- Brings an emergency stop button out from a rover's side wall toward the deck's edge, where a palm can find it.
- Datum: the wall's outer face, on the button's axis. The wall is 2 mm sheet with a 22.3 mm hole; a standard M22 × 1 panel nut, 4 mm high, is used inside.
- Button: M22 × 1 thread, 16 mm long; body 36 mm deep behind its 28 mm collar, 19 mm wide past the thread; head 20 mm high. A 3 mm cable leaves its back.
- The deck's edge is 105 mm out, and its underside 24 mm above the axis. A spring unit works 25 mm below the axis and reaches 72 mm out.
- Load: a 150 N slap along the axis, often a little off centre.
- Indoors, dry. Two each year.

The wall hole and the button share one thread size, so the stalk can be a plain extension: male M22 × 1 at the back, female M22 × 1 at the front. All of it is turned from one 6061 bar.

The body is 28 mm across, like the button's collar, and clears the deck by 10 mm. It passes 11 mm above the spring unit. It is 100 mm long, which puts the button's face 120 mm out, 15 mm beyond the deck's edge, so a flat palm meets the button before the deck. A 48 mm body would put the face only 68 mm out: 37 mm behind the deck's edge and 4 mm behind the spring unit. Those two leave a gap 49 mm high, and a palm is some 85 mm broad, so it couldn't slap the button there.

The front thread is 18 mm deep for the button's 16 mm. Behind it the bore is 21 mm wide down to 62 mm from the wall, which leaves 2 mm behind the button's body. A 12 mm way carries the cable on through the wall.

The nose reaches 10 mm inside, enough for wall and nut. Its thread stops at a relief as deep as the wall, so the 28 mm shoulder seats flat. That shoulder takes the slap, and the nut only keeps it tight.

The model, in CadQuery:

```python
"""Stop stalk. Brings the stop button out above the spring unit, past the deck's edge; z = 0 is the side wall's outer face."""

import math
import cadquery as cq

PANEL_D = 22
PANEL_L = 36
STALK_D, STALK_L, STALK_NOSE, STALK_WAY, STALK_THREAD = 28, 100, 10, 12, 18

STALK_FLOOR = STALK_L - PANEL_L - 2

core, relief = PANEL_D - 1, PANEL_D - 1.6
point = (core - STALK_WAY) / 2 / math.tan(math.radians(70))

stalk = (
    cq.Workplane("XZ")
    .polyline([
        (STALK_WAY / 2, -STALK_NOSE + 0.5),
        (STALK_WAY / 2 + 0.5, -STALK_NOSE),
        (PANEL_D / 2 - 0.7, -STALK_NOSE),
        (PANEL_D / 2, -STALK_NOSE + 0.7),
        (PANEL_D / 2, -2),
        (relief / 2, -2),
        (relief / 2, 0),
        (STALK_D / 2, 0),
        (STALK_D / 2, STALK_L - 0.5),
        (STALK_D / 2 - 0.5, STALK_L),
        (PANEL_D / 2, STALK_L),
        (PANEL_D / 2, STALK_L - STALK_THREAD),
        (core / 2, STALK_L - STALK_THREAD),
        (core / 2, STALK_FLOOR),
        (STALK_WAY / 2, STALK_FLOOR - point),
    ])
    .close()
    .revolve(360, (0, 0, 0), (0, 1, 0))
)

result = stalk
```
